- Drives the turntable that turns a loaded rack on top of a warehouse truck.
- Mates with a bought slewing ring: 154 hardened outside teeth, module 2.5, 20 degrees. Centre distance 230 mm.
- Datum: the top of the drive hub's flange. The ring's teeth reach from 1 mm below it to 30 mm above.
- Hub: flange 56 mm across, a 27.96 mm spigot standing 20 mm up, and six M5 threads on a 44 mm circle.
- A flat lifting plate turns 30 mm above the datum. Nothing may touch it, screw heads included.
- Peak torque at the turntable: 240 N m, in both directions, with frequent starts.
- It should come off upward without disturbing the ring.
- 200 a year.

The centre distance fixes the teeth: 2 x 230 / 2.5 - 154 = 30, which makes the pinion 80 mm across. At 240 N m the tooth force is 240 / 0.1925 = 1,250 N. Over a 25 mm face, bending at the tooth root is only about 56 MPa. Wear counts for more, because the mating teeth are hard and starts are frequent. So it is 16MnCr5, hobbed and case-hardened, with the bore ground last to correct any distortion. The teeth are thinned by 0.15 mm for backlash.

With a 25 mm face the top stays 5 mm below the lifting plate. The M5 heads sink into seats 6 mm deep, so none stands proud, and the pinion lifts off once they are out.

The seats leave 3 mm of steel to the 28 mm bore and over 7 mm to the tooth roots. Their bottom corners have a 0.5 mm radius, because a sharp corner could crack in hardening.

The part in FreeCAD (millimetres):

```python
"""Pinion."""

import math
import FreeCAD as App
import Part
from FreeCAD import Vector

CLEAR = {3: 3.4, 4: 4.5, 5: 5.5, 6: 6.6, 8: 9}  # clearance holes, ISO 273
LEAD_IN = 0.5
MODULE = 2.5
PINION_TEETH = 30
BACKLASH = 0.15
PINION_W = 25
PINION_BORE = 28
PINION_PCD = 44
PINION_SCREWS = 6
PINION_SEAT, PINION_SEAT_D, PINION_SEAT_R = 6, 10, 0.5


def cos(angle):
    return math.cos(math.radians(angle))


def sin(angle):
    return math.sin(math.radians(angle))


def polar(r, angle, centre=(0, 0)):
    return Vector(centre[0] + r * cos(angle), centre[1] + r * sin(angle), 0)


def circle(d, count, start=0, centre=(0, 0)):
    """The places on a bolt circle."""
    return [polar(d / 2, start + 360 * k / count, centre) for k in range(count)]


def drill(part, places, d, depth=None, on=0):
    """Holes into the piece under construction: through, or blind from the height 'on' with a flat bottom."""
    if depth:
        low, height = on - depth, depth
    else:
        low, height = part.BoundBox.ZMin - 1, part.BoundBox.ZLength + 2
    return part.cut([Part.makeCylinder(d / 2, height, p + Vector(0, 0, low)) for p in places])


def mouths(part):
    """The rims of the holes that a piece has so far."""
    return [edge for edge in part.Edges if isinstance(edge.Curve, Part.Circle) and len(edge.Vertexes) == 1]


def gear(teeth):
    """A spur gear's outline, 20 degrees, with a tooth on +x."""
    pitch = MODULE * teeth / 2
    base, root, tip = pitch * cos(20), pitch - 1.25 * MODULE, pitch + MODULE
    involute = lambda r: math.degrees(math.tan(math.acos(base / r)) - math.acos(base / r))
    half = lambda r: 90 / teeth - math.degrees(BACKLASH / 2 / pitch) + involute(pitch) - involute(r)
    foot, edges = max(base, root + 0.3 * MODULE), []
    flank = [(root, half(foot) + math.degrees(0.2 * MODULE / root)), *[(r, half(r)) for r in (foot, pitch, tip)]]
    for k in range(teeth):
        at = 360 * k / teeth
        up, down = [polar(r, at - a) for r, a in flank], [polar(r, at + a) for r, a in flank[::-1]]
        edges += [
            Part.LineSegment(*up[:2]),
            Part.Arc(*up[1:]),
            Part.LineSegment(up[3], down[0]),
            Part.Arc(*down[:3]),
            Part.LineSegment(*down[2:]),
            Part.LineSegment(down[3], polar(root, at + 360 / teeth - flank[0][1])),
        ]
    return Part.Face(Part.Wire([edge.toShape() for edge in edges]))


PINION_HOLES = circle(PINION_PCD, PINION_SCREWS, 30)

part = gear(PINION_TEETH).extrude(Vector(0, 0, PINION_W))
part = drill(part, [Vector(0, 0, 0)], PINION_BORE)
part = part.makeChamfer(LEAD_IN, mouths(part))
part = drill(part, PINION_HOLES, CLEAR[5])
part = drill(part, PINION_HOLES, PINION_SEAT_D, PINION_SEAT, on=PINION_W)
part = part.makeFillet(PINION_SEAT_R, [e for e in mouths(part) if abs(e.Curve.Radius - PINION_SEAT_D / 2) < 0.01 and e.Curve.Center.z < PINION_W - 1])

result = part
Part.show(result)
```
